Each of a drone's six motors stands on a plate that joins it to the clamp on the arm's tube and also closes the top of a round pod. Make 1,800 a year.

Measure from the motor's axis and the clamp's flat top, with x along the arm.
- Clamp: a flat 21 mm along x and 23 across. Four M2.5 screws come up from below at x = ±8, y = ±14, and reach 4 mm above the flat.
- Motor: four M3 threads on a 25 mm circle, on the x and y axes, in a face 5 mm above the flat. Its shaft ends 2.2 mm below that face and carries a 7 mm clip.
- Phase leads: a curved sleeve 4.7 mm wide, at 19 mm radius, spanning 45 degrees about the y axis. Cooling air passes here too.
- Pod shell: 51.6 mm bore, with four M2.5 radial screws at 45 degrees, 2.5 mm above the flat.

Loads are 53 N along the axis and 0.55 N m of motor torque. It works outdoors.

Everything here is a round plate with holes, so I turn a 51.5 mm disc from 6061 aluminium, mill the openings, then anodise it. The disc slides into the shell with 0.1 mm of play.

The 5 mm between clamp and motor is filled solid. That gives the clamp screws 4 mm of thread and leaves 1.25 mm of metal on each side of the radial M2.5 threads. The motor's screws go in from the clamp side, where their heads would foul the clamp's flat, so they are countersunk.

Four curved vents, 6 mm wide at 19.5 mm radius, lie on the axes. One passes the lead sleeve and the others pass air. Their inner edges stay 0.6 mm outside the countersinks, the thinnest web in the plate. The 9 mm centre hole clears the shaft's clip. The axial load of 53 N is small for a plate this thick.

The part in build123d (millimetres):

```python
"""Motor mount."""

import math
from functools import cache
from build123d import *

PITCH = {2.5: 0.45, 3: 0.5, 4: 0.7}
CLEAR = {2.5: 2.9, 3: 3.4, 4: 4.2}
POD_INSERT_D = 51.5
POD_SCREWS = 4
POD_SCREW_ANGLE = 45
POD_THREAD = 4.5
CLAMP_SCREWS = (16, 28)
MOUNT_T, MOUNT_CENTRE, MOUNT_SINK, MOUNT_VENT = 5, 9, 6.8, (19.5, 6, 46)  # vent: radius, width, angle
MOTOR_PCD = 25


def polar(r, angle, centre=(0, 0)):
    return centre[0] + r * math.cos(math.radians(angle)), centre[1] + r * math.sin(math.radians(angle))


def outline(points, radius=0):
    with BuildSketch() as s:
        Polygon(*points, align=None)
        if radius:
            fillet(s.vertices(), radius)
    face = s.sketch.face()
    return face if face.normal_at().Z > 0 else -face


def vents(size, count, start=0):
    """Curved slots on a circle."""
    radius, width, angle = size
    half = angle / 2 - math.degrees(width / 2 / radius)
    with BuildSketch() as s:
        for k in range(count):
            middle = start + k * 360 / count
            arc = Edge.make_three_point_arc(*(polar(radius, middle + i * half) for i in (-1, 0, 1)))
            SlotArc(arc, width)
    return s.sketch


def turned(profile):
    """A solid of revolution about z from (radius, z) corners."""
    with BuildPart() as p:
        with BuildSketch(Plane.XZ):
            add(outline(profile))
        revolve(axis=Axis.Z)
    return p.part


@cache
def blind_thread(d, depth):
    """Cutter for a blind tapped hole that goes down from z = 0, with the drill's run-on and point."""
    core, deep = (d - PITCH[d]) / 2, depth + 2 * PITCH[d]
    return turned([(0, 1), (d / 2, 1), (d / 2, -depth), (core, -depth), (core, -deep), (0, -deep - 0.6 * core)])


def facing(origin, direction, x_dir=None):
    """A place whose z axis points along direction."""
    return Location(Plane(origin, x_dir, direction) if x_dir else Plane(origin, z_dir=direction))


def pod_screw_places(radius, z):
    angles = [POD_SCREW_ANGLE + k * 360 / POD_SCREWS for k in range(POD_SCREWS)]
    return [facing((*polar(radius, a), z), (*polar(1, a), 0)) for a in angles]


with BuildPart() as p:
    with BuildSketch():
        Circle(POD_INSERT_D / 2)
        add(vents(MOUNT_VENT, 4), mode=Mode.SUBTRACT)
    extrude(amount=MOUNT_T)
    Hole(MOUNT_CENTRE / 2)
    with GridLocations(*CLAMP_SCREWS, 2, 2):
        Hole(2.5 / 2)
    with Locations(Rot(180, 0, 0)), PolarLocations(MOTOR_PCD / 2, 4):
        CounterSinkHole(CLEAR[3] / 2, MOUNT_SINK / 2, counter_sink_angle=90)  # for ISO 10642 M3
    with Locations(*pod_screw_places(POD_INSERT_D / 2, MOUNT_T / 2)):
        add(blind_thread(2.5, POD_THREAD), mode=Mode.SUBTRACT)

result = p.part
```
